This part joins a robot's gripper box to the elbow joint beside it.

Positions are x/z in mm from a point on the box's side face, at half its height and 60 from its front end. x points forward and z up.

- Box: the side face is 46 high and runs from x −64 to 60. M4 threads in it at −45/±11. M4 threads in the underside at x 0 and 44, 7 in from the side face. A cable hole of 14 at 33/12.
- Joint: its axis is at 33/15. The output face, 64 across, has a 24 pilot 1.8 high, six M5 threads on a 38 circle, the first along x, and four 5 mm dowels on a 50 circle at 45 degrees, standing out 4.
- The joint's drum, radius 50, hides whatever lies behind it.
- Torque up to 125 N m.
- Keep the box within 12 of the joint.
- Outdoors; 60 a year.

The difficulty is reaching the screws. Once the box is on, it covers four of the joint's six screws, and the drum covers the box's. So the adapter goes on the joint first, with six countersunk M5 from the box's side. The box then takes two M4 at x −45, some 80 mm from the axis and clear of the drum. Two more come from below, through a ledge 4 mm thick and 12 mm wide under the box.

At 125 N m each dowel carries 125/(4 x 0.025) = 1.25 kN. Past the chamfers of hole and dowel, about 3 mm of length bear, so that is 83 MPa, which 6061-T6 takes. The dowel holes are 5.03 mm across and 4.7 mm deep, in a plate 8 mm thick. The pilot's recess centres it.

Its outline wraps radius 31 round the joint and runs straight to the far screws. Plate and ledge are milled from one block, since a bracket in two pieces would add a joint in the load path.

The model, in OpenSCAD:

```openscad
// Box adapter. y points from the box to the joint, and its zero is the middle of the box's width, 38 inside the side face.

$fn = 96;

OUTPUT_D = 64;
OUTPUT_PCD = 38;
OUTPUT_PILOT = [24, 1.8];
OUTPUT_DOWEL_PCD = 50;
PILOT_SEAT_D = OUTPUT_PILOT[0] + 0.03;
LINK_PIN_D = 5.03;  // reamed slip fit of a link on its 5 mm dowels
BOX_W = 76;
BOX_H = 46;
BOX_AXIS = [33, 15];
ADAPTER_T = 8;
LEDGE_T = 4;
LEDGE_W = 12;
ADAPTER_SCREWS = [[-45, -11], [-45, 11]];
LEDGE_SCREWS = [for (x = [0, 44]) [x, 31]];
BOX_LEAD = [BOX_AXIS[0], 12];
SCREW_CLEARANCE = [[4, 4.5], [5, 5.5]];
LEAD_IN = 0.5;
eps = 0.01;

function clearance(m) = lookup(m, SCREW_CLEARANCE);

function circle_of(pcd, count, start = 0, centre = [0, 0]) =
    [for (k = [0 : count - 1])
        centre + pcd / 2 * [cos(start + 360 * k / count), sin(start + 360 * k / count)]];

OUTPUT_SCREWS = circle_of(OUTPUT_PCD, 6, 0, BOX_AXIS);
OUTPUT_DOWELS = circle_of(OUTPUT_DOWEL_PCD, 4, 45, BOX_AXIS);

// An (x, z) profile extruded along y.
module prism_y(low, high) {
    translate([0, high, 0]) rotate([90, 0, 0]) linear_extrude(high - low) children();
}

// Circles (x, y, r) with a band round them.
module hull_of(circles) {
    hull() for (c = circles) translate([c[0], c[1]]) circle(c[2]);
}

// Holes of steps (diameter, depth), from the face at that y; side is 1 for +y, -1 for -y.
module sink(steps, side, face, points) {
    for (p = points)
        translate([p[0], face, p[1]]) rotate([-90 * side, 0, 0])
            rotate_extrude() polygon(concat(
                [[0, eps], [steps[0][0] / 2, eps]],
                [for (s = steps) [s[0] / 2, -s[1]]],
                [[0, -steps[len(steps) - 1][1]]]
            ));
}

module seat(d, depth, side, face, points) {
    sink([[d + 2 * LEAD_IN, 0], [d, LEAD_IN], [d, depth]], side, face, points);
}

module countersunk(m, depth, side, face, points) {
    d = clearance(m);
    sink([[2.24 * m, 0], [d, (2.24 * m - d) / 2], [d, depth + eps]], side, face, points);
}

// What a link has on the face that lies on a joint's output shaft.
module output_seat(side, face) {
    seat(PILOT_SEAT_D, OUTPUT_PILOT[1] + 0.2, side, face, [BOX_AXIS]);
    seat(LINK_PIN_D, 4.7, side, face, OUTPUT_DOWELS);
}

module adapter() {
    x = BOX_AXIS[0];
    z = BOX_AXIS[1];
    half = BOX_H / 2;
    inner = BOX_W / 2;
    outer = inner + ADAPTER_T;

    difference() {
        union() {
            prism_y(inner, outer)
                hull_of([
                    [-45, -11, 8],
                    [-6, -half, LEDGE_T],
                    [x + 23, -half, LEDGE_T],
                    [x, z, OUTPUT_D / 2 - 1],
                    [-45, 11, 8]
                ]);
            translate([-6, inner - LEDGE_W, -half - LEDGE_T])
                cube([x + 29, LEDGE_W + eps, LEDGE_T]);
        }
        prism_y(inner - eps, outer + eps) translate(BOX_LEAD) circle(d = 14);
        countersunk(5, ADAPTER_T, -1, inner, OUTPUT_SCREWS);
        output_seat(1, outer);
        countersunk(4, ADAPTER_T, 1, outer, ADAPTER_SCREWS);
        for (p = LEDGE_SCREWS)
            translate([p[0], p[1], -half - LEDGE_T - eps])
                cylinder(d = clearance(4), h = LEDGE_T + 2 * eps);
    }
}

adapter();
```
